Two folding blades pivot on each rotor hub of our spraying drone. The hub holds the lower end of both pivots. This part ties their upper ends together, so that the blades' pull doesn't bend the bolts.

Use the rotor axis and the plane of the pivot sleeves' upper ends as datum. The pivots lie 38 mm either side of the axis. Each is a 12 mm steel sleeve on an M8 bolt whose 14 mm head bears on your part. A 24 mm wave washer presses on your underside round each sleeve. A fixed nut of 27 mm diameter stands up through the middle and must not be touched. On some rotors a fixed 32 mm collar begins 8.8 mm above the datum plane.

Each blade pulls outward with 6 kN at 2,500 rpm; half of that reaches you. Balance matters. Yearly need: 240,000, eight per drone.

Both blades pull equally and oppositely, so the part is a tension link with a hole in its middle. It is symmetrical for balance and die-cast in A380.

- **Plate:** 4 mm thick, widest beside the centre hole, where the force must pass round. It reaches 14 mm beyond each pivot, which covers the 24 mm washer.
- **Centre hole:** 29.5 mm at the underside, 1.2 mm clear of the nut all round. A raised ring strengthens its edge.
- **Pivots:** 18 mm bosses carry the bolt heads. A 5 mm rib links boss and ring.
- **Height:** 8 mm, which leaves 0.8 mm under the fixed collar.

At a bolt hole the section is about 17.5 × 4 + 9.5 × 4 = 108 mm², so 3 kN gives 28 MPa before bending. The bolt holes are cored small and drilled to 8.5 mm in a jig, because their spacing sets the balance. Outer faces have 3° draft. It is painted.

CAD program (FreeCAD, mm):

```python
"""Blade clamp. Heights count from the face that the motor stands on; the datum plane, at the pivot sleeves' upper ends, is z = CLAMP_Z = 79.7."""

import math
import FreeCAD as App
import Part
from FreeCAD import Vector

SIDES = (1, -1)
PIVOT_R = 38
PIVOT_Z = 63
WASHER_T = 1.5
BLADE_ROOT = 13
CLAMP_T = 8
WAVE_GAP = 0.7
CLAMP_Z = PIVOT_Z + BLADE_ROOT + 2 * WASHER_T + WAVE_GAP


def sin(angle):
    return math.sin(math.radians(angle))


def tan(angle):
    return math.tan(math.radians(angle))


def centred(w, h, r=0):
    return [(-w / 2, -h / 2, r), (w / 2, -h / 2, r), (w / 2, h / 2, r), (-w / 2, h / 2, r)]


def about_x(half):
    """An outline from its half on one side of the x axis."""
    return half + [(x, -y, r) for x, y, r in half[::-1] if y]


def corners(points):
    """Each corner of an outline, with its radius and the directions to its two neighbours."""
    spots = [Vector(x, y, 0) for x, y, r in points]
    return [(b, p[2], (a - b).normalize(), (c - b).normalize())
            for p, a, b, c in zip(points, spots[-1:] + spots, spots, spots[1:] + spots)]


def sketch(points, z):
    """The wire through corners (x, y, radius) at height z."""
    up = Vector(0, 0, z)
    turns, edges = [], []
    for at, r, u, v in corners(points):
        at = at + up
        if r:
            half = math.degrees(u.getAngle(v)) / 2
            middle = (u + v).normalize()
            turns.append((at + u * (r / tan(half)), at + middle * (r / sin(half) - r), at + v * (r / tan(half))))
        else:
            turns.append((at,))
    for turn, following in zip(turns, turns[1:] + turns):
        if len(turn) > 1:
            edges.append(Part.Arc(*turn).toShape())
        if (turn[-1] - following[0]).Length > 1e-6:
            edges.append(Part.LineSegment(turn[-1], following[0]).toShape())
    return Part.Wire(edges)


def inset(points, by):
    """The same outline, moved inward."""
    sense = math.copysign(1, sum(a[0] * b[1] - a[1] * b[0] for a, b in zip(points, points[1:] + points)))
    moved = []
    for at, r, u, v in corners(points):
        bend = sense * v.cross(u).z
        at = at + (u + v) * (by / bend)
        moved.append((at.x, at.y, max(r - by * math.copysign(1, bend), 0.3) if r else 0))
    return moved


def pad(points, z0, z1, draft):
    """An outline drawn out from z0 to z1, narrowing by the draft."""
    top = inset(points, (z1 - z0) * tan(draft))
    return Part.makeLoft([sketch(points, z0), sketch(top, z1)], True, True)


def post(d, z0, z1, draft, spot=(0, 0)):
    """A round boss or hole, d across at z0."""
    top = d / 2 - (z1 - z0) * tan(draft)
    return Part.makeCone(d / 2, top, z1 - z0, Vector(*spot, z0))


PIVOTS = [(s * PIVOT_R, 0) for s in SIDES]


def clamp_casting():
    """Ties the two blade pivots together above the hub."""
    outline = about_x([(PIVOT_R + 14, 11, 9), (24, 15, 12), (0, 27, 20), (-24, 15, 12), (-PIVOT_R - 14, 11, 9)])
    clamp = pad(outline, CLAMP_Z, CLAMP_Z + 4, 3)
    bosses = [post(38, CLAMP_Z + 1, CLAMP_Z + CLAMP_T, 3)]
    bosses += [post(18, CLAMP_Z + 1, CLAMP_Z + CLAMP_T, 3, spot) for spot in PIVOTS]
    rib = pad(centred(2 * PIVOT_R, 5), CLAMP_Z + 1, CLAMP_Z + CLAMP_T - 1, 3)
    clamp = clamp.multiFuse(bosses + [rib]).removeSplitter()
    clamp = clamp.cut(post(29.5, CLAMP_Z, CLAMP_Z + CLAMP_T, -3.5))
    for spot in PIVOTS:
        clamp = clamp.cut(post(6.5, CLAMP_Z, CLAMP_Z + CLAMP_T, -3.5, spot))
    return clamp


blank = clamp_casting()
holes = [Part.makeCylinder(8.5 / 2, CLAMP_T + 2, Vector(x, y, CLAMP_Z - 1)) for x, y in PIVOTS]

piece = blank
for hole in holes:
    piece = piece.cut(hole)

result = piece
Part.show(result)
```
